- Takes up to 360 W at about 12 GHz from a diplexer on a satellite's deck up to a feed horn, and brings the received signals, at about 14 GHz, down.
- Size: WR75, 19.05 × 9.53 mm inside.
- Datum: centre of the diplexer's port, which faces up, with its long side east–west.
- Horn port: 131 mm south and 979 mm up. The guide must enter it heading south and down at 45°, long side still east–west.
- Both ends take a standard flange, 38 mm square and 5 mm thick, with M4 × 12 screws put in from the guide's side.
- A mast runs alongside; its face is 26 mm west of the port's centre.
- Vacuum; the guide must shed its own heat.
- Two are needed each year.

Both ports lie in one north–south plane with their long sides parallel. A single bend of 135° therefore joins them, and there is no joint between the flanges to leak or reflect.

WR75 tube comes in brass C260, which bends and takes soldered flanges. The part is drawn to the stock size, with 1.27 mm walls and 21.59 × 12.07 mm outside, because standard flanges are cut to fit it. With 1.5 mm walls it would measure 22 × 12.5 mm, about 0.4 mm too much each way to enter them. The bend goes the easy way, across the narrow side, at 60 mm radius on the centreline.

From the diplexer the tube rises 964.7 mm straight, turns, and runs 40 mm into the horn. That last straight leaves room for the flange and for drawing out its screws. The cut length is 965 + 141 + 40 = 1,146 mm.

The tube's side stays 15 mm off the mast, and the flange 7 mm.

Brass loses more power than copper. Over this length I accept that, and black paint outside radiates the heat. The loss is to be measured, at 12 and at 14 GHz.

The part in build123d (millimetres):

```python
"""Waveguide."""

import math
from typing import NamedTuple
from build123d import *

EAST = (1, 0, 0)
NORTH = (0, 1, 0)
SOUTH = (0, -1, 0)
UP = (0, 0, 1)
CLEAR = {3: 3.4, 4: 4.5, 5: 5.5, 6: 6.6}  # ISO 273 medium


class Fold(NamedTuple):
    """A flange on the edge from a to b. Legs: (bend angle, flat length). Holes: (leg, out from the bend, along the edge, diameter)."""
    a: tuple
    b: tuple
    legs: list
    holes: list = []
    taper: float = 0


class Plate(NamedTuple):
    """Sheet with an anticlockwise outline, (x, y) or (x, y, radius of the arc to there); round holes (x, y, diameter); windows (x, y, length, width, corner)."""
    t: float
    outline: list
    holes: list = []
    windows: list = []
    folds: list = []
    radius: float = 0


class Sawn(NamedTuple):
    """A length of stock section along z."""
    section: dict
    length: float
    bores: list = []
    mitre: float = 0


class Housed(NamedTuple):
    """A bought unit in a case with a foot at each end, and its sockets (x, y) on top."""
    length: float
    width: float
    height: float
    ports: list = []


def sin(degrees):
    return math.sin(math.radians(degrees))


def either(size):
    return (-size, size)


def frame(origin, x_dir, z_dir):
    return Plane(origin=origin, x_dir=x_dir, z_dir=z_dir).location


def point(at, *offset):
    return tuple((at * Pos(*offset)).position)


def heading(at, way):
    return tuple(round(b - a, 6) for a, b in zip(point(at, 0, 0, 0), point(at, *way)))


def leg_frames(plate, fold):
    """For each leg of a flange: where its bend starts, the bend's axis, and where its flat starts (x outward, y along the edge, z through the sheet)."""
    (ax, ay), (bx, by) = fold.a, fold.b
    start, found = frame((ax, ay, 0), (by - ay, ax - bx, 0), UP), []
    for angle, length in fold.legs:
        lift = plate.t + plate.radius if angle > 0 else -plate.radius
        flat = start * Pos(0, 0, lift) * Rot(0, -angle, 0) * Pos(0, 0, -lift)
        found.append((start, Axis(point(start, 0, 0, lift), heading(start, SOUTH if angle > 0 else NORTH)), flat))
        start = flat * Pos(length, 0, 0)
    return found


def flange_holes(plate, fold):
    """The holes of a flange, on the face that continues the sheet's underside."""
    legs = leg_frames(plate, fold)
    return [legs[leg][2] * Pos(out, along, 0) for leg, out, along, _ in fold.holes]


SKIN, CORE = 0.5, 19
PANEL = CORE + 2 * SKIN
EARTH_DECK_Z = 3360
EARTH_TOP_Z = EARTH_DECK_Z + PANEL
MAST_Y, MAST_BASE_T, FEED_TILT, HORN_X, HORN_NECK, HORN_NECK_L, HORN_SCREW, FEED_T = 450, 6, 45, 56, 50, 25, 34, 3  # the horns face south, 45 degrees down
MAST = Sawn({"type": "box", "w": 60, "h": 100, "wall": 2, "r": 4}, 970)
FEED_PLATE = Plate(FEED_T, [(-24, -100), (24, -100), (112, -10), (112, 0), (-112, 0), (-112, -10)], radius=FEED_T, folds=[
    Fold((112, 0), (-112, 0), [(FEED_TILT, 135)], [(0, 75 + v, 112 + x, d) for x in either(HORN_X) for v, d in ((0, HORN_NECK + 0.3), *((s, CLEAR[5]) for s in either(HORN_SCREW)))])])
FEED_AT = frame((0, MAST_Y - MAST.section["h"] / 2, EARTH_TOP_Z + MAST_BASE_T + MAST.length), EAST, SOUTH)
HORNS = [FEED_AT * hole * Pos(0, 0, FEED_T) * Rot(0, 0, -90) for hole in flange_holes(FEED_PLATE, FEED_PLATE.folds[0])[::3]]
GUIDE_A = 21.59  # stock WR75 tube, outside, which standard flanges fit
GUIDE_B = 12.07
GUIDE_WALL = 1.27
GUIDE_CORNER = 0.5
GUIDE_BEND = 60
GUIDE_LEAD = 40
GUIDE_TUBE = {"type": "box", "w": GUIDE_B, "h": GUIDE_A, "wall": GUIDE_WALL, "r": GUIDE_CORNER}
DIPLEXER = Housed(150, 40, 70, [(55, 0)])
_, _gy, _gz = point(HORNS[0], 0, 0, -HORN_NECK_L - GUIDE_LEAD)
GUIDE_TURN, GUIDE_Z = 90 + FEED_TILT, EARTH_TOP_Z + DIPLEXER.height
GUIDE_RISE = _gz - GUIDE_BEND * sin(GUIDE_TURN) - GUIDE_Z


def section_of(section, plane=Plane.XY):
    """The cross-section of a stock bar or tube."""
    kind, d, w, h, wall, corner = (section.get(word) for word in ("type", "d", "w", "h", "wall", "r"))
    with BuildSketch(plane) as sketch:
        if d:
            Circle(d / 2)
            if wall:
                Circle(d / 2 - wall, mode=Mode.SUBTRACT)
        elif kind == "rect":
            Rectangle(w, h)
        elif kind == "box":
            RectangleRounded(w, h, corner)
            if corner > wall:
                RectangleRounded(w - 2 * wall, h - 2 * wall, corner - wall, mode=Mode.SUBTRACT)
            else:
                Rectangle(w - 2 * wall, h - 2 * wall, mode=Mode.SUBTRACT)
        elif kind == "angle":
            Polygon((0, 0), (w, 0), (w, wall), (wall, wall), (wall, h), (0, h), align=None)
        else:
            Rectangle(w, h, align=(Align.CENTER, Align.MIN))
            with Locations((0, wall)):
                Rectangle(w - 2 * wall, h, align=(Align.CENTER, Align.MIN), mode=Mode.SUBTRACT)
    return sketch.sketch


section = GUIDE_TUBE
height = GUIDE_RISE

with BuildPart() as guide:
    with BuildLine(Plane.YZ):
        rise = Line((0, 0), (0, height))
        turn = JernArc(rise @ 1, rise % 1, GUIDE_BEND, GUIDE_TURN)
        Line(turn @ 1, turn @ 1 + (turn % 1) * GUIDE_LEAD)
    sweep(section_of(section, Plane((0, 0, 0), SOUTH, UP)))

result = guide.part
```
